An ankle trainer's side drive hangs outside the calf frame, and this bracket joins the two and takes the drive's reaction: 50 N m about the output axis, with about 200 N across the shaft. Measured from that axis and the drive's middle plane, the drive offers a flat lug, 32 mm wide, whose lower face is 27 mm below the axis; it has M6 screw positions in the middle plane, 79 and 97 mm toward the knee, and 5 mm dowels at 76 and 98.5 mm, 10.5 mm nearer the frame. The frame's 4 mm steel side plate is parallel to the middle plane, with its outer face 134 mm away, and may be slotted. The need is 200 a year, for indoor use.

Between the lug's middle and the side plate there are 134 mm to bridge, and the drive's torque acts about that same direction, so the bracket is mainly twisted. A flat bar of S355, 34 mm wide and 8 thick, is enough: the 200 N acts 87 mm off its middle and raises the torque to 67 N m, or about 110 MPa in shear, against some 205 at yield. It is cut by laser.

At the frame end a tab, 18 mm wide, enters the side plate by its full 4 mm. It sets place and angle before the weld is made. At the drive end the plate covers the lug's whole width, with two 6.6 mm screw holes and two dowel holes reamed to 5.02.

The screws take the torque, which tries to tip the lug off the plate and pulls with up to about 2.5 kN on one of them; an M6 bears that, if it is drawn up tight. The dowels keep the lug from shifting on the plate and let the drive go back in the same place after service. Their holes are finished after welding, since the heat would shift them.

CAD program (CadQuery, mm):

```python
"""Outrigger. X from the output axis, with the knee toward -X; Y from the drive's middle plane toward the frame; Z up from the plate's underside, 35 below the output axis."""

import cadquery as cq

CLEAR = {3: 3.4, 4: 4.5, 5: 5.5, 6: 6.6, 8: 9}
PLATE = 4  # all frame plates
DOWEL_D, DOWEL_FIT = 5, 0.02  # reamed so much under size to hold a dowel, and over size to slip on it
RAIL_Y = 116
OUTRIGGER_T = 8
OUTRIGGER_TAB = 18
COVER_HALF = 30
CASE_HALF = 16
LUG_TIP = -104
LUG_SCREWS = (-79, -97)
LUG_DOWELS = (-76, -98.5)
LUG_DOWEL_Z = -10.5
BAR_T = 8
BAR_KNOB = (50, 20, 8, 15)
NEAR_BAR_Y, FINGER_GAP = -160, 25  # a clamp knob that swings with the foot passes between frame and drive, a finger's gap from the drive's cover
DRIVE_Y = NEAR_BAR_Y - BAR_T / 2 - BAR_KNOB[3] - BAR_KNOB[1] - FINGER_GAP - COVER_HALF

OUTRIGGER_X = (LUG_TIP, LUG_SCREWS[0] + 9)

root = -DRIVE_Y - RAIL_Y - PLATE
tab = cq.Workplane("XY", origin=(sum(OUTRIGGER_X) / 2, root, 0)).box(
    OUTRIGGER_TAB, 2 * PLATE, OUTRIGGER_T, centered=(True, True, False)
)
outrigger = (
    cq.Workplane("XY", origin=(OUTRIGGER_X[0], -CASE_HALF, 0))
    .box(OUTRIGGER_X[1] - OUTRIGGER_X[0], root + CASE_HALF, OUTRIGGER_T, centered=False)
    .edges("|Z and <Y")
    .fillet(4)
    .union(tab)
    .faces(">Z")
    .workplane(origin=(0, 0, 0))
    .pushPoints([(x, 0) for x in LUG_SCREWS])
    .hole(CLEAR[6])
    .pushPoints([(x, -LUG_DOWEL_Z) for x in LUG_DOWELS])
    .hole(DOWEL_D + DOWEL_FIT)
)

result = outrigger
```
